A lever is needed to pass the turn of a switch's 20 mm handle shaft to a link, whose M8 shoulder screw sits 115 mm from the shaft axis. The link runs against the lever's outer face, with its own middle 5 mm beyond that face; on the same side a shaft bearing ends 0.3 mm away, recessed to leave 4 mm free round the shaft. The hand may apply 300 N at 0.295 m anywhere in a 134° turn, and at both ends of that turn the link stands only 23° from the lever's own line; the cabinet is ventilated, outdoors and sometimes damp, and takes three levers, or 1,200 a year.

The torque is 300 × 0.295 = 88.5 N m, so the link screw sees 88.5 / 0.115 = 770 N across the lever. At the ends of the turn the shallow angle raises the pull along the link to 770 / sin 23° = 1,970 N.

I cut the lever from 6.35 mm plate, 26 mm wide. Where the arm leaves the boss, bending in its own plane gives 770 × 100 / 715 = 108 MPa. The link also pulls 8.2 mm to one side of the plate's middle, which adds about 85 MPa. Together with the direct pull that is some 200 MPa: too near the yield of S235, comfortable for S355.

The boss is 40 mm across, with a reamed 20 mm bore. The lever is welded to the shaft, which leaves no play between them, and the bead fits the recess in the bearing. The far end is tapped M8. Zinc plating comes after welding, since welding would burn it off.

The model, in CadQuery:

```python
"""Hub lever."""

from math import atan2, cos, degrees, radians, sin
import cadquery as cq

BAR = 6.35
POCKET_Y = 358
SHAFT_Y = -400
SHAFT_Z = 620
HUB_Y, HUB_Z = -POCKET_Y, 856
SWING = 106
LINK_R = 115
DRIVE_SHAFT_D = 20
LEVER_W = 26
LEVER_BOSS_D = 40


def polar(radius, angle):
    return (radius * cos(radians(angle)), radius * sin(radians(angle)))


HUB_AT = (HUB_Y - SHAFT_Y, HUB_Z - SHAFT_Z)
LINK_ANGLE = degrees(atan2(HUB_AT[1], HUB_AT[0]))
LEVER_ANGLE = LINK_ANGLE + 90 - SWING / 2
LINK_PIN = polar(LINK_R, LEVER_ANGLE)

lever = (
    cq.Workplane("YZ", origin=(-BAR / 2, 0, 0))
    .pushPoints([polar(LINK_R / 2, LEVER_ANGLE)])
    .slot2D(LINK_R + LEVER_W, LEVER_W, LEVER_ANGLE)
    .extrude(BAR)
    .pushPoints([(0, 0)])
    .circle(LEVER_BOSS_D / 2)
    .extrude(BAR)
    .pushPoints([(0, 0)])
    .circle(DRIVE_SHAFT_D / 2)
    .extrude(BAR, combine="cut")
    .pushPoints([LINK_PIN])
    .circle(8 / 2)  # M8
    .extrude(BAR, combine="cut")
)

result = lever
```
